This cover closes the upper left flank of a floor-scrubbing robot and houses its hand drain hose. Measure x rearward from a plane 165 mm ahead of the drive axle, z from the floor, and y from the middle. The frame's face at y 205 has M4 threads at (x, z) = (−68, 688), (153, 926) and (−103, 513). The body surface lies about 285 out at z 600 and 265 at z 880. Seams of 1.6 mm follow z 499 below, rising from x 170 through (218, 558); (−118, 503) to (−12, 883) in front, on to (223, 966) above, and y 150 round the rear corner. The 32 mm hose runs from (43, 534) to (280, 916); its 25 mm elbow passes inward at the lower end. Two self-adhesive spring clips, about 1.6 mm thick, hold the hose to the cover. Two 18 mm sensors snap in at x −21, z 524.5 and 549.5. Expect splashes and knocks; 2,000 a year.

The surface curves both ways, and the fixing points lie 50 to 80 mm behind it. Injection-moulded ABS can form skin and fixings in one shot, which a thermoformed sheet cannot.

The wall is 3.5 mm. Three screw wells reach in to the frame, each with an 8.6 mm bore, a 2 mm wall and a 2.5 mm floor under the screw head. They widen outward by 0.6° so that the mould's pins release.

The hose lies in a round-bottomed recess 38 mm wide, 3 mm wider than the hose on each side. The recess's flanks flare by 12°, so they leave the mould in the same direction as the wells, and the recess runs out round the rear corner. The wall behind follows its shape, to avoid a thick section. A flat wall about 32 mm deep closes the recess's lower end. Parallel to the draw, it would drag in the mould, so both its faces lean by 1° and the recess opens outward; this puts the edge at the skin about 0.6 mm nearer the lower seam. The 25 mm elbow hole and the two 18 mm sensor holes are drilled.

The part in build123d (millimetres):

```python
"""Upper panel left. x and z are as in the brief; the left flank lies at negative y."""

import math
from functools import cache
from itertools import accumulate
from build123d import *

WALL = 3.5
SEAM = 1.6
DRAFT = 1
WIDEST_X, BOW = 50, 0.04  # the flanks are widest here, and bow in toward both ends
BODY = ((220, -337, 359, 292, 5.6, 4.4, 0), (420, -326, 347, 290, 5.4, 4.4, 0), (600, -313, 333, 285, 5.2, 4.4, 0),
        (760, -296, 318, 276, 5, 4.4, 0), (880, -279, 303, 265, 5, 4.4, 0.1), (980, -265, 291, 253, 5, 4.6, 0.5),
        (1040, -257, 284, 243, 4.8, 4.8, 0.85), (1075, -247, 277, 231, 4.6, 4.8, 1), (1096, -226, 266, 209, 4.2, 4.8, 1),
        (1103, -190, 238, 172, 4, 4.6, 1), (1106, -150, 180, 120, 4, 4, 0.7), (1110, -100, 130, 70, 4, 4, 0))
BASE = ((0, -361, 364, 305, 6.2, 4.6, 0), (100, -360, 369, 307, 6.2, 4.6, 0), (180, -356, 370, 307, 6, 4.6, 0),
        (210, -352, 368, 305, 5.8, 4.6, 0), (225, -344, 362, 298, 5.8, 4.6, 0), (237, -329, 350, 285, 5.6, 4.5, 0),
        (255, -320, 343, 277, 5.6, 4.4, 0), (300, -317, 340, 275, 5.6, 4.4, 0))
DOCK = ((0, 519, 930, 217, 5.4, 4, 0), (450, 515, 930, 217, 5.4, 4, 0), (780, 517, 930, 217, 5.4, 4, 0), (900, 522, 930, 217, 5.4, 4, 0),
        (985, 543, 930, 212, 5, 4, 0), (1045, 577, 930, 201, 4.6, 4, 0), (1082, 620, 930, 178, 4.2, 4, 0),
        (1102, 680, 930, 145, 4, 4, 0), (1108, 735, 930, 110, 4, 4, 0))
SKINS = {"body": (BODY, WIDEST_X, 34), "base": (BASE, WIDEST_X, 21), "dock": (DOCK, 790, 30)}  # rows, widest x, sections
RING_POINTS = 28  # a side
CROWN_X = -35
CROWN_FORE = 750
CROWN_AFT = 900
CROWN_SIDE = 1200


def sag(x, y):
    """How far the crowned top lies under its apex."""
    return (x - CROWN_X) ** 2 / (2 * (CROWN_FORE if x < CROWN_X else CROWN_AFT)) + y * y / (2 * CROWN_SIDE)


@cache
def row_at(name, s):
    """The row at share s of the way through a skin's rows, on a curve that never overshoots them."""
    rows = SKINS[name][0]
    steps = [math.dist(a[:4], b[:4]) ** 0.5 for a, b in zip(rows, rows[1:])]
    rates = [[(v - u) / h for u, v in zip(a, b)] for a, b, h in zip(rows, rows[1:], steps)]
    slopes = [rates[0], *([2 * p * q / (p + q) if p * q > 0 else 0 for p, q in zip(a, b)] for a, b in zip(rates, rates[1:])), rates[-1]]
    ends = [0, *accumulate(steps)]
    k = max(i for i in range(len(steps)) if i == 0 or ends[i] <= s * ends[-1])
    t, h = (s * ends[-1] - ends[k]) / steps[k], steps[k]
    return [(1 + 2 * t) * (1 - t) ** 2 * a + t * (1 - t) ** 2 * h * p + t * t * (3 - 2 * t) * b + t * t * (t - 1) * h * q
            for a, b, p, q in zip(rows[k], rows[k + 1], slopes[k], slopes[k + 1])]


def skin_point(name, s, turn):
    """A point of a skin: turn runs from 0 at the rear over the left flank to 1 at the front."""
    z, front, rear, half, n_front, n_rear, crown = row_at(name, s)
    mid, c, d = SKINS[name][1], math.cos(turn * math.pi), math.sin(turn * math.pi)
    n, reach = (n_rear, rear - mid) if c > 0 else (n_front, mid - front)
    r = (abs(c) ** n + abs(d) ** n) ** (-1 / n)
    x, y = mid + reach * r * c, -half * r * d * (1 - BOW * (r * c) ** 2)
    return Vector(x, y, z - crown * sag(x, y))


def skin_normal(name, s, turn, step=1e-4):
    up = skin_point(name, s + step, turn) - skin_point(name, s - step, turn)
    return up.cross(skin_point(name, s, turn + step) - skin_point(name, s, turn - step)).normalized()


@cache
def skin(name, out=0):
    """The solid inside a skin, grown by out: a loft through its sections."""
    count, rings = SKINS[name][2], []
    for i in range(count + 1):
        left = [skin_point(name, i / count, k / RING_POINTS) + skin_normal(name, i / count, k / RING_POINTS) * out for k in range(RING_POINTS + 1)]
        if i in (0, count):
            level = sum(p.Z for p in left) / len(left) + (out * 0.2 if i == 0 else 0)
            left = [Vector(p.X, p.Y, level) for p in left]
        halves = []
        for side in (1, -1):
            points = [Vector(p.X, side * p.Y, p.Z) for p in left]
            ways = [Vector(0, -side * (left[1] - left[0]).length, 0), Vector(0, side * (left[-1] - left[-2]).length, 0)]
            halves.append(Edge.make_spline(points, ways, parameters=list(range(RING_POINTS + 1)), scale=False))
        rings.append(Wire(halves))
    return Solid.make_loft(rings)


def on_skin(name, z, x=None, y=None, front=True):
    """Point and normal of a skin at height z: on the left flank at x, or on the front or rear at y."""
    def halve(low, high, beyond):
        for _ in range(26):
            low, high = (low, (low + high) / 2) if beyond((low + high) / 2) else ((low + high) / 2, high)
        return low

    def turn_at(s):
        if x is not None:
            return halve(0, 1, lambda t: skin_point(name, s, t).X < x)
        return halve(0.5, 1, lambda t: skin_point(name, s, t).Y > -abs(y)) if front else halve(0, 0.5, lambda t: skin_point(name, s, t).Y < -abs(y))

    s = halve(0, 1, lambda s: skin_point(name, s, turn_at(s)).Z > z)
    p, n = skin_point(name, s, turn_at(s)), skin_normal(name, s, turn_at(s))
    return (Vector(p.X, -p.Y, p.Z), Vector(n.X, -n.Y, n.Z)) if y and y > 0 else (p, n)


FAR = 1200
Y_PLANE = Plane(origin=(0, 0, 0), x_dir=(1, 0, 0), z_dir=(0, -1, 0))


def block(x0, x1, y0, y1, z0, z1):
    return Solid.make_box(abs(x1 - x0), abs(y1 - y0), abs(z1 - z0), Plane((min(x0, x1), min(y0, y1), min(z0, z1))))


def rod(d, start, end):
    way = Vector(end) - Vector(start)
    return Solid.make_cylinder(d / 2, way.length, Plane(start, z_dir=way))


def cone(d, start, way, length, draft):
    """A pin or boss that is d across at start, and widens along way."""
    return Solid.make_cone(d / 2, d / 2 + length * math.tan(math.radians(draft)), length, Plane(start, z_dir=way))


def polygon(points, radius=0):
    """A closed outline; a point's third number is its own corner radius."""
    with BuildSketch() as shape:
        with BuildLine():
            Polyline(*[p[:2] for p in points], close=True)
        make_face()
        for p in points:
            if r := p[2] if len(p) > 2 else radius:
                fillet(shape.vertices().sort_by_distance((p[0], p[1], 0))[0], r)
    face = shape.face()
    return face if face.normal_at().Z > 0 else -face


def prism(face, plane, start, end, draft=0):
    """The outline laid on plane at start and drawn out to end; it narrows on the way by draft."""
    with BuildPart() as solid:
        extrude(plane.offset(start) * face, amount=abs(end - start), dir=plane.z_dir * math.copysign(1, end - start))
        if draft:
            sides = [f for f in solid.faces() if abs(f.normal_at().dot(plane.z_dir)) < 0.5]
            return solid.solid().draft(sides, Plane(plane.offset(start).origin, z_dir=plane.z_dir * math.copysign(1, end - start)), draft)
    return solid.solid()


def beside(curve, shift, way):
    """All that lies on one side of a seam, as seen from the left."""
    points = [Vector(p) + Vector(way) * shift for p in curve]
    with BuildSketch() as shape:
        with BuildLine():
            Spline(*points)
            Polyline(points[-1], points[-1] + Vector(way) * FAR, points[0] + Vector(way) * FAR, points[0])
        make_face()
    return prism(shape.face(), Y_PLANE, -400, 400)


def shell(outside, room, zone):
    """A cover: what lies within zone, between its outer body and the room behind it."""
    with BuildPart() as cover:
        add(outside)
        add(zone, mode=Mode.INTERSECT)
        add(room, mode=Mode.SUBTRACT)
    return cover.part


def seat(at, up, along=None):
    """A place whose z axis points along up."""
    return Plane(origin=at, x_dir=along, z_dir=up).location


def turned(profile):
    """The solid of an outline (radius, z), or (radius, z, corner radius), about z."""
    with BuildPart() as solid:
        revolve(Y_PLANE * polygon(profile), Axis.Z)
    return solid.solid()


FRAME_Y = 205
SHELL_FOOT = 246
REAR_SEAM_Y = 150
HOOD_EDGE = ((-345, 655), (-290, 724), (-250, 757), (-177, 801), (-99, 843), (-12, 883), (64, 913), (150, 943), (223, 966), (380, 1004))
SIDE_SEAM = ((-133, 200), (-126, 382), (-118, 503), (-98, 624), (-75, 721), (-46, 807), (-12, 883), (22, 947), (62, 1015))
PANEL_SEAM = ((-200, 499, 0), (170, 499, 40), (218, 558, 120), (400, 650, 0))
WELL_D, WELL_WALL, WELL_FLOOR, WELL_DRAFT = 8.6, 2, 2.5, 0.6
UPPER_WELLS = ((-68, 688), (153, 926), (-103, 513))
SONAR_D = 18
SONAR_PITCH = 25
SONAR_Z = 537
HOSE_D = 32
GROOVE_W = 38
HOSE_PORT_D = 25
HOSE_PATH = ((43, -273, 534), (57, -271, 590), (83, -268, 659), (114, -263, 726), (156, -255, 792), (204, -241, 850), (244, -218, 887), (280, -188, 916))


def sonar_pair(**where):
    return [on_skin("body", SONAR_Z + k * SONAR_PITCH / 2, **where) for k in (-1, 1)]


FLANK_SONARS = sonar_pair(x=-21)
CLEAR = {3: 3.4, 3.9: 4.5, 4: 4.5, 5: 5.5, 6: 6.6, 8: 9}
LEFT = (0, -1, 0)


def flank(wells):
    return [(x, -FRAME_Y, z) for x, z in wells]


def well_bosses(feet, way, reach=130):
    return [cone(WELL_D + 2 * WELL_WALL, foot, way, reach, WELL_DRAFT) for foot in feet]


def well_holes(feet, way, reach=130):
    r, flare = WELL_D / 2, reach * math.tan(math.radians(WELL_DRAFT))
    hole = turned([(0, -1), (CLEAR[4] / 2, -1), (CLEAR[4] / 2, WELL_FLOOR), (r, WELL_FLOOR), (r + flare, reach), (0, reach)])
    return [seat(foot, way) * hole for foot in feet]


def bores(seats, d):
    return [rod(d, p - n * 7, p + n * 4) for p, n in seats]


def less(solid, *tools):
    with BuildPart() as rest:
        add(solid)
        for tool in tools:
            add(tool, mode=Mode.SUBTRACT)
    return rest.part


def under_panel_seam(shift):
    return prism(polygon([*[(x - 0.4 * shift, z + shift, r) for x, z, r in PANEL_SEAM], (400, 200, 0), (-200, 200, 0)]), Y_PLANE, 0, 400)


@cache
def flank_zone():
    with BuildPart() as zone:
        add(block(-190, 375, -330, -REAR_SEAM_Y - SEAM / 2, SHELL_FOOT, 1010))
        add(beside(HOOD_EDGE, SEAM / 2, (0, -1)), mode=Mode.INTERSECT)
        add(beside(SIDE_SEAM, SEAM / 2, (1, 0)), mode=Mode.INTERSECT)
    return zone.solid()


@cache
def hose_line():
    return Edge.make_spline([Vector(p) for p in HOSE_PATH])


def along_hose(run):
    """Point, way and the direction across, so far along the drain hose."""
    share = min(max(run / hose_line().length, 0), 1)
    way = hose_line().tangent_at(share)
    return hose_line().position_at(share) + way * (run - share * hose_line().length), way, Vector(way.Z, 0, -way.X).normalized()


def hose_groove(out):
    """The drain hose's recess: a round-bottomed channel with flaring sides, that runs out round the rear corner."""
    sections, flare, length = [], math.radians(12), hose_line().length
    for run, size in ((-26 - out, 0.55), (-18, 0.85), (-6, 1), *[(length * k / 12, 1) for k in range(1, 13)], (length + 40, 1)):
        at, way, across = along_hose(run)
        r, floor = GROOVE_W / 2 * size + out, (HOSE_D / 2 + 1.7 + out) / math.hypot(way.X, way.Z)
        lean = 0 if sections else math.tan(math.radians(DRAFT))  # the first section is the lower end's wall, which leans for draft
        inward = Vector(0, 1, 0) + Vector(way.X, 0, way.Z).normalized() * lean
        low = at + Vector(0, floor, 0) - inward * r
        lips = [low + across * side * r * math.cos(flare) + inward * r * math.sin(flare) for side in (-1, 1)]
        tops = [p + across * side * 70 * math.tan(flare) - inward * 70 for p, side in zip(lips, (-1, 1))]
        sections.append(Wire([Edge.make_three_point_arc(lips[0], low + inward * r, lips[1]), Edge.make_line(lips[1], tops[1]),
                              Edge.make_line(tops[1], tops[0]), Edge.make_line(tops[0], lips[0])]))
    return Solid.make_loft(sections)


def upper_panel_form(groove):
    outside = less(skin("body"), well_holes(flank(UPPER_WELLS), LEFT), *[hose_groove(0)] * groove)
    room = less(skin("body", -WALL), well_bosses(flank(UPPER_WELLS), LEFT), *[hose_groove(WALL)] * groove)
    return outside, room, less(flank_zone(), under_panel_seam(SEAM / 2))


with BuildPart() as panel:
    add(shell(*upper_panel_form(True)))
    add(bores(FLANK_SONARS, SONAR_D), mode=Mode.SUBTRACT)
    add(rod(HOSE_PORT_D, HOSE_PATH[0], Vector(HOSE_PATH[0]) + Vector(0, 30, 0)), mode=Mode.SUBTRACT)

result = panel.part
```
